Four insulated power devices in a server power supply lose 14, 4.5, 4.5 and 3 W and need a common cooler in air at up to 60 °C, moving along y at about 4 l/s through the case. Measure in mm from the devices' mounting face (x=0, devices on the minus side), the board's top (z=0) and the first board screw (y=0): the devices' M3 screws are at y=14, 31.5, 43 and 54.5, and their bodies reach up to 14.5 below and 4 above the screws. M3 screws come up through the board at x=4.5, y=0 and 62. The copper round the devices' leads ends at x=-1.3, and the cooler's metal must stay 3 away from it on the board. The cooler lies on the rectified mains' return, so it is live. Free room is x -13 to 26, y -4.5 to 66.7, which keeps the live metal 2.5 from the head of an earthed board screw, and z up to 30.6; 100,000 a year.

The air runs along one axis, so a single extruded section with fins along it suits: 6063-T6, sawn to 70, then drilled and tapped. It ends at y = 66, 3.2 from the earthed screw's head.

A spine 7 thick spreads the 26 W. Seven fins, 17 long and 1.3 thick at 4.6 pitch, stand behind it, and two more reach 11 over the devices. That makes about 0.022 m². At an assumed 40 W/m²K the sink runs 26 / (0.022 × 40) = 30 K above the air, to be tested.

The devices' holes lie at z = 17.85, midway between two fins, so that drill and tap come out in a gap. At that height the largest body ends 3.35 above the board, and the tallest clears the fins above it by 2.2.

The lowest 3 of the spine stand back to x = 2, which leaves 3.3 to the leads' copper. This foot is 5 wide and takes the two board screws in blind holes, tapped 8 deep.

The part in CadQuery (millimetres):

```python
"""Boost heat sink.

x and z are measured as in the brief, but y from the case's front: the first board screw is at y = 108.
PARTS and sink_screws also give x from the case's middle, where the mounting face is at x = 9.
"""

import cadquery as cq

SINK_X, SINK_H, SPINE, FIN_T, FIN_PITCH, SINK_SCREW_IN = 9, 30, 7, 1.3, 4.6, 4
FOOT_IN, FOOT_H = 2, 3  # the foot stands back, 3.3 from the copper of the devices' leads
BOOST_SINK, RESONANT_SINK, FOOT_TAP, FOOT_DRILL = (104, 174), (186, 226), 8, 10
FINS = {BOOST_SINK: (7, 17, 11), RESONANT_SINK: (5, 10, 8)}  # count, length, overhang: for 26 W and 5 W at 100 V mains
DEVICE_Z = SINK_H - FIN_T / 2 - 2.5 * FIN_PITCH  # the screw holes come out between two fins
PARTS = {
    "L1": ("Filter choke", 20, 63.5), "L2": ("Filter choke", -4, 91.5), "L3": ("Boost choke", -17, 141),
    "C6": ("Bulk capacitor", -16.5, 196.5), "L4": ("Resonant choke", 4, 238), "T1": ("Main transformer", 14.5, 268),
    "T2": ("Standby transformer", -25, 248), "D1": ("Bridge rectifier", SINK_X, 122), "D2": ("Boost diode", SINK_X, 162.5),
    "Q1": ("Boost transistor", SINK_X, 139.5), "Q14": ("Boost transistor", SINK_X, 151),
    "Q2": ("Resonant transistor", SINK_X, 212), "Q3": ("Resonant transistor", SINK_X, 197)}


def turned(profile):
    """A piece of revolution about z, from (radius, z) corners."""
    return cq.Workplane("XZ").polyline(profile).close().revolve(360, (0, 0, 0), (0, 1, 0))


def sink_section(span):
    """Corners (x, z); the devices lie against x = 0, under the two top fins."""
    count, length, overhang = FINS[span]
    tops = [SINK_H - i * FIN_PITCH for i in range(count)]
    fin = lambda root, tip, z: [(root, z - FIN_T), (tip, z - FIN_T), (tip, z), (root, z)]
    right = [p for z in reversed(tops) for p in fin(SPINE, SPINE + length, z)]
    left = [p for z in tops[:2] for p in reversed(fin(0, -overhang, z))]
    return [(FOOT_IN, 0), (SPINE, 0)] + right[:-1] + left[1:] + [(0, FOOT_H), (FOOT_IN, FOOT_H)]


def sink_screws(span):
    return [(SINK_X + (FOOT_IN + SPINE) / 2, y) for y in (span[0] + SINK_SCREW_IN, span[1] - SINK_SCREW_IN)]


def devices(span):
    return [y for _, x, y in PARTS.values() if x == SINK_X and span[0] < y < span[1]]


span = BOOST_SINK

# The extrusion, rounded everywhere but at the sole of the foot
sink = (
    cq.Workplane("XZ", origin=(0, span[0], 0))
    .polyline(sink_section(span)).close()
    .extrude(span[0] - span[1])
    .edges("|Y and (not <Z)").fillet(0.5)
)

# Holes for the device screws, through the spine
sink = sink.cut(
    cq.Workplane("YZ")
    .pushPoints([(y, DEVICE_Z) for y in devices(span)])
    .circle(3 / 2)
    .extrude(SPINE + 1)
)

# Tapped holes in the foot
foot_hole = turned([(0, 0), (1.5, 0), (1.5, FOOT_TAP), (1.25, FOOT_TAP), (1.25, FOOT_DRILL), (0, FOOT_DRILL + 0.75)])
for x, y in sink_screws(span):
    sink = sink.cut(foot_hole.translate((x - SINK_X, y, 0)))

result = sink
```
